- Holds a vacuum gauge at the right height behind a cover, and feeds it.
- Datum: centre of the foot, on the floor of a sheet-metal bay; z up from the floor.
- Floor: 1.9 mm sheet with a 6.6 mm hole under the foot, reached from behind.
- Gauge: seats at z 57.5, with a central G1/4 stud 11 mm long; 0.12 kg.
- Supply: an elbow with a G1/8 stud, 6 mm long, enters from one side at z 36.
- Vacuum down to -78 kPa; the foot must not leak.
- Damp bay on a lifter that is turned every way up. 400 a year.

Three threads in a block are all that's needed, so I saw 25.4 mm square 6061 bar to 57.5 mm and drill it in a jig. A square bar gives the elbow a flat seat without milling, and 6061 stands the damp bare.

The G1/4 bore goes 29 mm down from the top, with 14 mm of thread for the 11 mm stud. It ends at z 28.5, so the G1/8 port at z 36 breaks into it from the side. That port is drilled 13 mm deep, just past the middle.

From below, an M6 hole takes the screw through the floor. It is 18 mm deep, which leaves 10.5 mm of solid metal under the vacuum bore, so the screw thread needs no seal.

CAD program (CadQuery, mm):

```python
"""Gauge post."""

import cadquery as cq

M6_D, M6_DRILL = 6, 5
G18_D, G18_DRILL = 9.73, 8.8
G14_D, G14_DRILL = 13.16, 11.8
FRAME_BACK = 52
COVER_FACE = 145
GAUGE_HEIGHT = 35.5
POST, POST_PORT_DEPTH = 25.4, 88
POST_LENGTH = COVER_FACE - GAUGE_HEIGHT - FRAME_BACK

post = (
    cq.Workplane("XY")
    .box(POST, POST, POST_LENGTH, centered=(True, True, False))
    .faces(">Z")
    .workplane(origin=(0, 0, POST_LENGTH))
    .cboreHole(G14_DRILL, G14_D, 14, 29)
    .faces("<X")
    .workplane(origin=(-POST / 2, 0, POST_PORT_DEPTH - FRAME_BACK))
    .cboreHole(G18_DRILL, G18_D, 11, 13)
    .faces("<Z")
    .workplane(origin=(0, 0, 0))
    .cboreHole(M6_DRILL, M6_D, 14, 18)
)

result = post
```
